Design the gear that goes on the motor shaft of a small servo. The shaft is knurled, Ø1.5 mm, and ends 3 mm above the motor's mounting face; a pilot boss takes up the first 0.8 mm. The gear drives a 45-tooth wheel at 8.25 mm centres with a ratio of 4.5. That wheel has module 0.3, 20° pressure angle and profile shift -0.4, and its teeth are thinned by 0.05 mm so that the pair runs free on moulded centres. It is 0.9 mm thick and starts 1.8 mm above the mounting face. The motor goes in with the gear already fitted, through a Ø4.52 mm hole, and the ceiling is 3.3 mm above the mounting face. Torque is 6.8 mN m at stall and speed 15,500 rpm, in grease. 20,000 a year.

The ratio fixes ten teeth. So few would be undercut at the root, so the profile is shifted outward by 0.4, matching the wheel's -0.4 and keeping the centres at 8.25 mm. The tip diameter becomes 3.84 mm, which passes the 4.52 mm hole with 0.34 mm to spare on each side.

Tooth load is only 6.8 mN m / 1.5 mm = 4.5 N, so brass C360 is strong enough. It cuts quickly and needs no hardening. The blank is turned and drilled from bar, then hobbed.

The bore is 1.45 mm, a press fit on the knurled 1.5 mm shaft, with 0.52 mm of metal left under the tooth roots. Face width is 1.6 mm. With its top flush with the shaft's end, the gear overlaps the wheel by 0.4 mm below and 0.3 mm above, so end play never narrows the mesh. The top edge is chamfered 0.1 mm to enter the mesh.

CAD program (build123d, mm):

```python
"""Motor pinion. z = 0 is its lower face, 1.4 mm above the motor's mounting face."""

from collections import namedtuple
from math import acos, cos, pi, radians, sin, tan
from build123d import *

BREAK = 0.1
PRESSURE_ANGLE, BACKLASH = 20, 0.01  # off the thickness of each tooth; the wheel's teeth are thinned by 0.05, so that the pair runs free on moulded centres
Gear = namedtuple("Gear", "module teeth shift backlash", defaults=[BACKLASH])
MOTOR_PINION = Gear(0.3, 10, 0.4)


def tip_d(gear):
    return gear.module * (gear.teeth + 2 + 2 * gear.shift)


def root_d(gear):
    return gear.module * (gear.teeth - 2.5 + 2 * gear.shift)


MOTOR_PINION_B, MOTOR_PINION_BORE = 1.6, 1.45  # pressed on the knurled shaft
MIN_Z = (Align.CENTER, Align.CENTER, Align.MIN)


def up(z, x=0):
    return Plane((x, 0, z), x_dir=(1, 0, 0), z_dir=(0, 0, 1))


def tooth_gaps(gear, plane):
    """All the gaps of an involute gear that has a tooth on +x."""
    angle, pitch_r = radians(PRESSURE_ANGLE), gear.module * gear.teeth / 2
    base_r, root_r, out_r = pitch_r * cos(angle), root_d(gear) / 2, tip_d(gear) / 2 + 0.03
    thickness = gear.module * (pi / 2 + 2 * gear.shift * tan(angle)) - gear.backlash

    def flank(r, side):
        roll = acos(min(base_r / r, 1))
        half = pi / gear.teeth - thickness / (2 * pitch_r) - (tan(angle) - angle) + tan(roll) - roll
        return r * cos(half), side * r * sin(half)

    start_r = max(base_r, root_r)
    radii = (start_r, start_r + 0.4 * (out_r - start_r), out_r)
    with BuildSketch() as gap:
        with BuildLine():
            for side in (1, -1):
                ThreePointArc(*(flank(r, side) for r in radii))
                if start_r > root_r:
                    Line(flank(root_r, side), flank(start_r, side))
            ThreePointArc(flank(root_r, 1), (root_r, 0), flank(root_r, -1))
            Polyline(flank(out_r, 1), (out_r + gear.module, 0), flank(out_r, -1))
        make_face()
    with BuildSketch(plane) as gaps:
        with PolarLocations(0, gear.teeth, 180 / gear.teeth):
            add(gap.sketch)
    return gaps.sketch


with BuildPart() as part:
    Cylinder(tip_d(MOTOR_PINION) / 2, MOTOR_PINION_B, align=MIN_Z)
    chamfer(part.edges().group_by(Axis.Z)[-1], BREAK)
    with Locations(up(MOTOR_PINION_B)):
        Hole(MOTOR_PINION_BORE / 2)
    extrude(tooth_gaps(MOTOR_PINION, Plane.XY), amount=MOTOR_PINION_B, mode=Mode.SUBTRACT)

result = part.part
```
